Design the closing half of a two-part rivet that holds plastic scales on the steel handles of kitchen shears. It is pressed in from above and must never work loose in hot, greasy water. All depths are from the handle's top face.

- Sleeve below: 2.5 mm bore, mouth at 2.5 mm, floor at 9 mm; stainless steel with a wall of 0.72 mm.
- Seat in the top scale: 5.7 mm across, 1.2 mm deep. The head must finish flush, to be buffed.
- The sleeve carries the sideways load; the pin only holds the stack closed.
- The scale is brittle, so the pin must start straight and without hammering.
- 360,000 a year, six to a pair.

The pin has to hold by its grip in the bore alone. I make the shank 2.52 mm, 0.02 mm over the bore, and roll a knurl on it, drawn here as a plain shank, that bites into the sleeve.

It is 8 mm long overall. With the mouth at 2.5 mm, 5.5 mm of it lies in the bore, and its end stays 1 mm off the floor. The head therefore always seats on the scale first.

The last 0.7 mm tapers by 0.3 mm a side, to 1.92 mm, so the pin finds the bore and starts straight under the press. The head is 5.5 mm across and 1.2 mm high, to fill the seat and finish flush.

304 stainless wire, cold headed and tumbled, suits both the quantity and the washing.

The model, in CadQuery:

```python
"""Rivet pin, drawn head down: z = 0 is the handle's top face, and z grows with the depth below it."""

import cadquery as cq

RIVET_HEAD_D = 5.5
RIVET_HEAD_H = 1.2
SLEEVE_BORE = 2.5
RIVET_PIN_D, RIVET_PIN_L = SLEEVE_BORE + 0.02, 8
RIVET_HEAD = [(0, 0), (RIVET_HEAD_D / 2, 0), (RIVET_HEAD_D / 2, RIVET_HEAD_H)]
RIVET_PIN = [*RIVET_HEAD, (RIVET_PIN_D / 2, RIVET_HEAD_H), (RIVET_PIN_D / 2, RIVET_PIN_L - 0.7),
             (RIVET_PIN_D / 2 - 0.3, RIVET_PIN_L), (0, RIVET_PIN_L)]

piece = (
    cq.Workplane("XZ")
    .polyline(RIVET_PIN)
    .close()
    .revolve(360, (0, 0, 0), (0, 1, 0))
)

# Rim of the head's outer face, then the rim of its underside and the root of the pin
piece = piece.faces("<Z").edges().fillet(0.3)
piece = (
    piece.edges("%CIRCLE")
    .filter(lambda e: abs(e.Center().z - RIVET_HEAD_H) < 1e-4)
    .fillet(0.2)
)

result = piece
```
